Air from a robot vacuum's fan must reach the slots in the rear wall without blowing dust round the inside. Coordinates start on the ground under the robot's centre, y forward, z up, in mm. The fan's spout blows toward +x and ends at x 34; it spans y −69 to −86.8 and z 23.6 to 44.7. Four outlet slots, 28 wide and 2.6 high, lie at x 35 to 63 and z 27 to 45, in a wall of about 147 inner radius. The chassis floor below is flat at z 23, and the deck above is at 67.5. Two posts for 2.6 mm thread-forming screws end at z 46.5, at (72, −76) and (26, −126). The pressure is at most 2,000 Pa. The yearly number is 100,000.

The flat floor can serve as the duct's fourth side. That leaves an open-bottomed ABS cover, which a simple mould makes without slides.

The roof is 2 mm thick, and the walls thin from 2 mm below it to 1.5 mm at the foot. The passage is 32 mm wide and 23.5 mm high, about 750 mm². The four outlet slots have only about 285 mm² together, so the duct doesn't throttle the fan.

The air turns from sideways to rearward inside it. The left wall is open where the spout enters, with 0.4 mm beside the spout's front and rear faces. The rear end follows a 145.1 mm radius, 1.5 to 2 mm inside the wall.

Two ears rest on the posts and set the height, so the walls end 0.1 mm above the floor and can't make the cover rock. This gap comes to about 15 mm². A front wall that started only at x 35.5 and a rear end at a 146.1 mm radius, both without foam, would leave another 90 mm² open round the spout and 50 mm² at the rear. Against 285 mm² of slots, about a third of the air would then blow into the body.

So the front wall runs on to x 31 beside the spout, and the rear end leaves room for a seal. Soft foam closes the gaps: 3 mm thick on top of the spout and 1 mm on its other three sides, and a strip 3 mm thick and 5 mm wide on the rear wall, where the edges of the cover's walls and roof meet it. It is glued to the fan and the shell before they are fitted, and is asked of their designers. The shell comes down past the cover, so a 1.5 mm bevel on the roof's rear edge leads the foam on. The gap at the floor stays, and leaks about 5%.

CAD program (build123d, mm):

```python
"""Exhaust duct."""

from functools import cache
from build123d import *

SKIN = 2.5
DRAFT = 1.0
RIB_DRAFT = 0.6
CLEAR = {2.2: 2.5, 2.6: 2.9, 2.9: 3.3}
CUT = Mode.SUBTRACT
SHELF = 20.5
SHELF_TOP = SHELF + SKIN
PLATE_R = 146.7
FAN_Y = -66.8
FAN_W = 20
DUCT_X0, DUCT_X1, DUCT_Y, DUCT_ROOF, DUCT_SCREWS = 31, 67, -66.4, 46.5, [(72, -76), (26, -126)]


def taper(z0, z1, angle=DRAFT, mode=Mode.ADD, sketch=None):
    """Extrudes the last sketch from height z0 to z1. It narrows on the way by the draft, or widens if that is negative."""
    prisms = extrude(sketch, amount=abs(z1 - z0), dir=(0, 0, 1 if z1 > z0 else -1), mode=Mode.PRIVATE).solids()
    if angle:
        walls = [[f for f in p.faces() if abs(f.normal_at().Z) < 0.5] for p in prisms]
        prisms = [p.draft(faces, Plane.XY, angle if z1 > z0 else -angle) for p, faces in zip(prisms, walls)]
    add([Pos(0, 0, z0) * p for p in prisms], mode=mode)


def rect(x0, x1, y0, y1, r=0, mode=Mode.ADD):
    """A rectangle between its edges, with corner radius r."""
    with Locations(((x0 + x1) / 2, (y0 + y1) / 2)):
        if r:
            RectangleRounded(abs(x1 - x0), abs(y1 - y0), r, mode=mode)
        else:
            Rectangle(abs(x1 - x0), abs(y1 - y0), mode=mode)


def posts(points, d, z0, z1, angle=RIB_DRAFT, mode=Mode.ADD):
    """Round drafted posts or wells, d across at z0."""
    with BuildSketch() as plan:
        with Locations(*points):
            Circle(d / 2)
    taper(z0, z1, angle, mode, plan.sketch)


def holes(points, d, z0, z1):
    posts(points, d, z0, z1, 0, CUT)


@cache
def make_exhaust_duct():
    with BuildPart() as duct:
        with BuildSketch():
            rect(DUCT_X0, DUCT_X1, DUCT_Y, -160)
            Circle(PLATE_R - 1.6, mode=Mode.INTERSECT)  # leaves room for foam on the rear wall
            with Locations(*DUCT_SCREWS):
                SlotOverall(14, 7.6)
        taper(DUCT_ROOF, DUCT_ROOF + 2, 0)
        holes(DUCT_SCREWS, CLEAR[2.6], DUCT_ROOF, DUCT_ROOF + 2)
        # Bevel on the rear edge, which leads the foam on as the shell comes down
        chamfer(faces().sort_by(Axis.Z)[-1].edges().filter_by(GeomType.CIRCLE).sort_by(Axis.Y)[0], 1.5)
        with BuildSketch():
            rect(DUCT_X0, DUCT_X1, DUCT_Y, -160, 4)
            rect(DUCT_X0 + 2, DUCT_X1 - 2, DUCT_Y - 2, -170, 2, CUT)
            rect(DUCT_X0 - 1, DUCT_X0 + 4.5, DUCT_Y + 1, FAN_Y - FAN_W - 0.4, mode=CUT)  # takes the fan's spout, with foam round it
            rect(DUCT_X0, DUCT_X0 + 6, DUCT_Y, DUCT_Y - 2.2)  # front wall beside the spout
            Circle(PLATE_R - 1.6, mode=Mode.INTERSECT)
        taper(DUCT_ROOF, SHELF_TOP + 0.1, RIB_DRAFT)
    return duct.part


result = make_exhaust_duct()
```
